Two identical bars are wanted to support the base plate of a progressive die over the press bolster. One of them stands under a station that pierces side holes.

- Height between bolster and plate: 245 mm. The plate is 1,180 mm wide and can be drilled to suit.
- Under the piercing station, slugs 6 mm across drop from 20 mm holes in the plate. These lie at x 58 and x -126.5 from the die's centre line, within 6 mm of the bar's mid-plane. Slugs and oil must not settle on the bar.
- Larger slugs fall through an opening in the plate that begins 30 mm behind the mid-plane, at x 103 to 139.
- Load: at worst the die's heaviest blow, 1,000 kN, which lands 160 mm from one of the bars.
- The bars are set down by crane.
- Yearly need: two.

Both places get the same bar, 1,180 x 245 x 65 mm, milled from mild steel S235 and painted. Half its thickness is 32.5 mm, so with a square edge its top would stand 2.5 mm into the larger slugs' opening, a flat ledge where slugs and oil can settle. Its top edge away from the entry therefore has a 4 mm bevel at 45°, along the whole length, to shed them. The flat top ends 1.5 mm short of the opening, which is more than the 1 mm that the bar can shift on its M20 screws in 22 mm holes.

The small slugs fall straight onto the bar's middle, so two notches 50 mm wide let them in, with 15 mm to spare on each side of the plate's holes. A flat floor would collect slugs and oil. Each notch therefore ends in a ridge, 160 mm below the top, with 45° slopes that shed to both sides.

The notches leave 1,080 x 65 mm of section, and the bevel leaves 61 mm of that width at the top. If one bar took all 1,000 kN, that would be 15 MPa at the top.

Six M20 threads in the top, at 190, 485 and 560 mm from the centre, miss the notches. The bar weighs about 138 kg (17.6 dm³ x 7.85 kg/dm³). The crane sets it down upright by two M20 eye bolts in the outermost of these threads, on sling legs at least 800 mm long, which then pull at no more than 45° from upright. The face toward the entry also has two M12 threads for eye bolts, near its ends. Hung from these, the bar would lean about 40° and pull the eye bolts sideways, so they must not be used to set it down.

The model, in FreeCAD:

```python
"""Form parallel."""

import FreeCAD as App
import Part
from FreeCAD import Vector
from math import radians, sin

THREAD_PITCH = {12: 1.75, 20: 2.5}
TAP_DRILL = {12: 10.2, 20: 17.5}
EDGE_BREAK = 0.5  # on the bar's square edges
SHED_BEVEL = 4  # on the top edge away from the entry, which would else be a ledge in the larger slugs' opening
SMALL_EYE = 12
SIDES = (1, -1)


def both(points):
    """The points and their mirror images across the centre line."""
    return [(side * x, y) for side in SIDES for x, y in points]


WIDTH = 1180
PARALLEL_H = 245
EDGE = WIDTH / 2
THICK = 65
SCREWS = both([(560, 0), (485, 0), (190, 0)])
SCREW_SIZE, SCREW_LENGTH, SCREW_SEAT = 20, 90, 60
RELIEF_DEPTH, RELIEF_LEAST = 160, 50
FORM_PARALLEL_EYES = both([(570, 185)])  # x, z
CAMS = {"Side": (58, 0), "Neck": (-139, -30)}  # x, turn
DROP_BEHIND = 25
DROPS = [x - DROP_BEHIND * sin(radians(turn)) for x, turn in CAMS.values()]


def thread_room(size, engaged, at, direction):
    """Threaded two pitches deeper than the screw goes, drilled three pitches deeper again."""
    pitch = THREAD_PITCH[size]
    thread = Part.makeCylinder(size / 2, engaged + 2 * pitch, at, direction)
    drill = Part.makeCylinder(TAP_DRILL[size] / 2, engaged + 5 * pitch, at, direction)
    return thread.fuse(drill).removeSplitter()


def prism(points, run):
    return Part.Face(Part.makePolygon(points + points[:1])).extrude(run)


def edge_break(start, end, u, v, size=EDGE_BREAK):
    """What a chamfer mill takes off a square outside edge between faces with normals u and v."""
    reach = size + 1
    return prism([start + u - v * reach, start + v - u * reach, start + u + v], end - start)


def edge_breaks(spans):
    """The edge breaks of a parallel with these notches."""
    up, down = Vector(0, 0, 1), Vector(0, 0, -1)
    breaks = []
    for side in SIDES:
        y, out = side * half, Vector(0, side, 0)
        breaks.append(edge_break(Vector(-EDGE, y, 0), Vector(EDGE, y, 0), out, down))
        x, out = side * EDGE, Vector(side, 0, 0)
        breaks.append(edge_break(Vector(x, -half, 0), Vector(x, half, 0), out, down))

    # the lands between the notches
    limits = [-EDGE] + [x for span in spans for x in span] + [EDGE]
    for x0, x1 in zip(limits[::2], limits[1::2]):
        for side in SIDES:
            y = side * half
            size = SHED_BEVEL if side > 0 else EDGE_BREAK
            breaks.append(edge_break(Vector(x0, y, PARALLEL_H), Vector(x1, y, PARALLEL_H), Vector(0, side, 0), up, size))
        for x, out in ((x0, Vector(-1, 0, 0)), (x1, Vector(1, 0, 0))):
            breaks.append(edge_break(Vector(x, -half, PARALLEL_H), Vector(x, half, PARALLEL_H), out, up))
            foot = 0 if abs(x) == EDGE else ridge - half
            for side in SIDES:
                y = side * half
                breaks.append(edge_break(Vector(x, y, foot), Vector(x, y, PARALLEL_H), out, Vector(0, side, 0)))
    return breaks


half, ridge = THICK / 2, PARALLEL_H - RELIEF_DEPTH
reliefs = [(x - RELIEF_LEAST / 2, x + RELIEF_LEAST / 2) for x in sorted(DROPS)]

p = Part.makeBox(WIDTH, THICK, PARALLEL_H, Vector(-EDGE, -half, 0))

# a ridge in each notch sheds scrap and oil
for x0, x1 in reliefs:
    section = [(-half, ridge - half), (0, ridge), (half, ridge - half), (half, PARALLEL_H), (-half, PARALLEL_H)]
    p = p.cut(prism([Vector(x0, y, z) for y, z in section], Vector(x1 - x0, 0, 0)))

p = p.cut(edge_breaks(reliefs))

holes = [thread_room(SCREW_SIZE, SCREW_LENGTH - SCREW_SEAT, Vector(x, y, PARALLEL_H), Vector(0, 0, -1)) for x, y in SCREWS]
holes += [thread_room(SMALL_EYE, 1.5 * SMALL_EYE, Vector(x, -half, z), Vector(0, 1, 0)) for x, z in FORM_PARALLEL_EYES]
p = p.cut(holes)

result = p.removeSplitter()
Part.show(result)
```
